This piece closes the open side of a small peristaltic pump, whose hose a user changes on the water without tools. Measured from the pump's rim: the rotor's cheeks end 1 mm below it and reach 36.9 mm from the axis, and its rollers end 4.5 mm below it and reach 39.4 mm, inside a track of 42 mm radius. The hose is 9.6 mm thick with its middle 11.5 mm down; flattened, it is 13.3 mm wide and must not wander off the rollers toward the open side. Its two ends leave by open slots, 9.2 mm wide and 37.2 mm either side of the axis, in an end wall 7 mm thick. Four M3 threads stand in the rim, for thumb screws 8 mm long. Splashes, little load; 60 a year.

A flat plate would keep fingers out but let the hose creep off the rollers, so the cover has to reach inside. A land follows the track and stands 4 mm into the pump, which holds the flattened hose to its lane. It lies between 37.6 and 41.7 mm from the axis: 0.3 mm clear of the track outside, and nearly 0.7 mm clear of the turning cheeks inside. The rollers' ends pass 0.5 mm beneath it, so it can't reach deeper.

Two tongues, 8.6 mm wide and 6.7 mm long, fill the open slots down to the top of the round hose and shut its ends in. They also locate the cover while the screws are found.

The plate is 3 mm thick and has the pump's outline, with four 3.4 mm holes. An 8 mm thumb screw then has 5 mm of thread, quick to undo by hand.

Land, tongues and plate come out of PA12 powder as one piece, with no tool to pay for.

The model, in CadQuery:

```python
"""Pump cover. Its land guides the hose, and two tongues shut the hose into its slots.

z = 0 is the pump's rim, and z points out of the pump. PUMP_DEPTH, HOSE_PLANE and GUIDE_Z are measured from the outside of the pump's back.
"""

import cadquery as cq

TRACK_R = 42
PUMP_WALL = 5
PUMP_DEPTH = 27
PUMP_TAIL = 50
PUMP_HOSE = 9.6
HOSE_PLANE = 15.5
HOSE_R = TRACK_R - PUMP_HOSE / 2
GUIDE_R, GUIDE_W = 37.6, 15  # lands on housing and cover keep the flattened hose, 13.3 wide, under the rollers
COVER_T, COVER_SCREWS = 3, [(33, 33), (33, -33), (-46.5, 18), (-46.5, -18)]
CLEAR = {2: 2.2, 2.9: 3.2, 3: 3.4, 3.5: 4, 4: 4.5, 6: 6.6}
SIDES = (-1, 1)  # the hose's two legs


def pump_outline(radius, tail, bosses, height):
    outline = (
        cq.Workplane("XY")
        .moveTo(0, radius)
        .lineTo(-tail, radius)
        .lineTo(-tail, -radius)
        .lineTo(0, -radius)
        .threePointArc((radius, 0), (0, radius))
        .close()
        .extrude(height)
        .edges("|Z and <X")
        .fillet(3 if bosses else 0.6)
    )
    if bosses:
        outline = outline.union(cq.Workplane("XY").pushPoints(COVER_SCREWS[:2]).circle(4).extrude(height))
    return outline


def hose_guide(height, play=0):
    """A land along the track and both legs."""
    land = pump_outline(TRACK_R - play, TRACK_R + 1 - play, False, height)
    return land.cut(pump_outline(GUIDE_R, PUMP_TAIL, False, height))


GUIDE_Z = (HOSE_PLANE - GUIDE_W / 2, HOSE_PLANE + GUIDE_W / 2)

cover = pump_outline(TRACK_R + PUMP_WALL, PUMP_TAIL, True, COVER_T)
cover = cover.union(hose_guide(GUIDE_Z[1] - PUMP_DEPTH, 0.3))

tongue_z = HOSE_PLANE + PUMP_HOSE / 2 - PUMP_DEPTH
tongue = cq.Workplane("XY").box(PUMP_TAIL - TRACK_R - 1.3, 2 * 4.3, -tongue_z, centered=(False, True, False))
for side in SIDES:
    cover = cover.union(tongue.translate((-PUMP_TAIL, side * HOSE_R, tongue_z)))

cover = cover.cut(cq.Workplane("XY").pushPoints(COVER_SCREWS).circle(CLEAR[3] / 2).extrude(COVER_T))

result = cover
```
